- Steadies the top of a lift cylinder on a stacker's mast, and stiffens the corner where the mast's top tie meets its side arm. One each side, mirrored: 300 a year.
- Datum: x back from the pallet's near end, y outward from the centreline, z from the ground.
- Cylinder barrel: 50.8 mm, axis at x 222, y 358. It is lowered in from above after welding; its neck, 60 mm across, starts at z 1,935.
- Mast rail: rear face at x 191, y 339.7 to 390.5.
- Inner rail: slides up and down beside it, rear face also at x 191, y 285.2 to 336.
- Top tie: x 254 to 273, underside at z 1,912.
- Side arm: y 390.5 to 409.5, x 110 to 273, same underside.
- A clear guard ends below at z 1,898.
- Side load from the barrel: about 400 N.

There is 14 mm of height between the guard and the undersides of tie and arm. A flat plate of 9.53 mm fits there and can be welded to both, so the same piece braces the corner and holds the barrel. With 400 N on it, S235 is ample.

The barrel sits in a slot 51.8 mm wide with a round end, giving 0.5 mm of clearance sideways and behind. The slot is open to the front, where the rail's rear face, about 5.6 mm ahead of the barrel, is the limit. The cylinder's foot passes down through it, and the neck stays 23 mm above.

The outer arm of the plate reaches y 409.5, flush with the side arm, and touches the rail for a short weld. The inner arm stops 6 mm short of the inner rail, which has to slide past it.

Being flat, one laser-cut shape serves both sides when turned over.

The model, in FreeCAD:

```python
"""Cylinder collar, on the +y side. x and y are the brief's; z = 0 is the middle of the plate, 1,907.2 above the ground."""

from math import sqrt

import FreeCAD as App
import Part
from FreeCAD import Vector

T10 = 9.53
T19 = 19.05
HALF = 400
INSIDE = HALF - T10
MAST_FRONT = 83
RAIL_DEEP = 107.95
MAST_REAR = MAST_FRONT + RAIL_DEEP
TIE_X = 254
RAM_X = 222
RAM_Y = 358
BARREL_D = 50.8


def line(*points):
    """Straight edges through points at the underside of the plate."""
    return Part.makePolygon([Vector(x, y, -T10 / 2) for x, y in points]).Edges


def arc(*points):
    """An arc through three points at the underside of the plate."""
    return Part.Arc(*[Vector(x, y, -T10 / 2) for x, y in points]).toShape()


# it steadies the barrel, and braces the corner of the top tie
half, back, out = BARREL_D / 2 + 0.5, TIE_X + T19, INSIDE + T19
front, low, r = MAST_REAR + 6, 310, 5
k = r * (1 - 1 / sqrt(2))  # from a rounded corner's sides to the middle of its arc

outline = Part.Wire([
    arc((front, low + r), (front + k, low + k), (front + r, low)),
    *line((front + r, low), (back - r, low)),
    arc((back - r, low), (back - k, low + k), (back, low + r)),
    *line((back, low + r), (back, out), (MAST_REAR, out), (MAST_REAR, RAM_Y + half), (RAM_X, RAM_Y + half)),
    arc((RAM_X, RAM_Y + half), (RAM_X + half, RAM_Y), (RAM_X, RAM_Y - half)),
    *line((RAM_X, RAM_Y - half), (front, RAM_Y - half), (front, low + r)),
])
collar = Part.Face(outline).extrude(Vector(0, 0, T10))

result = collar
Part.show(result)
```
